- Carries the electrical units in a small steel cabinet. They are fitted and wired on the bench, then go in as one.
- Datum: the cabinet's middle, seen from the door; x right, y up, in mm.
- Door opening: 224 × 224. On the way in, a lock keeper reaches to x −110, and studs to y ±107.8.
- Cabinet studs: M4, welded, at (±100, ±97), with 8 mm spacers behind the plate.
- Cabinet's hanging nuts: 8 mm across flats, behind the plate at (±31, −47) and (±31, 90). They are tightened after the plate is in.
- Rails, M4 screws: (−80, 54), (90, 54), (−73, −78), (17, −78).
- Wiring duct, M4 screws: (±60, −24).
- Circuit board pillars, M3: x 38 and 82, y −94 and −58.
- Load: about 1 kg. Mains wiring is present, so bare metal contact is wanted.
- 1 a year.

The plate has to pass the door opening with its units on, so it is 216 × 210 mm: 2 mm free at the lock keeper and 2.8 mm at the studs. Galvanised steel, 2 mm thick, carries 1 kg easily. It needs no paint, which keeps the metal contact.

Nobody can hold a nut behind it once it is in. The six M4 and four M3 places therefore get holes of 5.4 and 4.2 mm for self-clinching nuts, pressed in from the rear. These stand at most 2 mm high in the 8 mm gap.

Four 15 mm holes lie over the cabinet's hanging nuts and let a socket through. The stud holes are 5.5 mm for M4, because welded studs scatter. The outline is laser cut with 3 mm corners, and the clinch holes are drilled to size.

The model, in FreeCAD:

```python
"""Mounting plate."""

import FreeCAD as App
import Part
from FreeCAD import Vector

SIDES = (-1, 1)
CLEAR = {2: 2.2, 3: 3.4, 4: 4.5, 5: 5.5}  # clearance holes, ISO 273
PROFILE = 30
COLUMN_GAP = 32
UPRIGHT_Y = (COLUMN_GAP + PROFILE) / 2
CABINET_STUDS = [(-s * UPRIGHT_Y, y) for y in (-47, 90) for s in SIDES]  # where a socket passes between the units
GLAND_X = {"mains": -68, "buttons": -24, "sensors": 20, "coil": 60}
PANEL_W, PANEL_H, PANEL_T = 216, 210, 2
PANEL_STUD_PITCH = (200, 194)
SOCKET_HOLE = 15  # over each of the cabinet's nuts
UNIT_RAIL = (5, 54, 200)  # middle x, y and length; the units have 20 free below them and 24 above
TERMINAL_RAIL = (-28, -78, 120)
DIN_SCREW_INSET = 15
DUCT_Y = -24
DUCT_SCREW_PITCH = 120
PCB_AT = (GLAND_X["coil"], -76)
PCB_HOLE_PITCH = (44, 36)
CLINCH = {3: (4.2, 6.3, 1.5), 4: (5.4, 7.9, 2)}  # self-clinching nuts: hole, diameter, height


def din_screws(rail):
    x, y, length = rail
    return [(x + s * (length / 2 - DIN_SCREW_INSET), y) for s in SIDES]


def grid(center, pitch):
    return [(center[0] + s * pitch[0] / 2, center[1] + t * pitch[1] / 2) for s in SIDES for t in SIDES]


def holes(points, diameter):
    return [Part.makeCylinder(diameter / 2, PANEL_T, Vector(x, y, -PANEL_T)) for x, y in points]


PANEL_M4 = [*din_screws(UNIT_RAIL), *din_screws(TERMINAL_RAIL), *[(s * DUCT_SCREW_PITCH / 2, DUCT_Y) for s in SIDES]]
PANEL_M3 = grid(PCB_AT, PCB_HOLE_PITCH)

plate = Part.makeBox(PANEL_W, PANEL_H, PANEL_T, Vector(-PANEL_W / 2, -PANEL_H / 2, -PANEL_T))
corners = [e for e in plate.Edges if abs(e.CenterOfMass.z + PANEL_T / 2) < 1e-6]
plate = plate.makeFillet(3, corners)
plate = plate.cut([
    *holes(CABINET_STUDS, SOCKET_HOLE),
    *holes(grid((0, 0), PANEL_STUD_PITCH), CLEAR[5]),  # wide, for the scatter of welded studs
    *holes(PANEL_M4, CLINCH[4][0]),
    *holes(PANEL_M3, CLINCH[3][0]),
])

result = plate
Part.show(result)
```
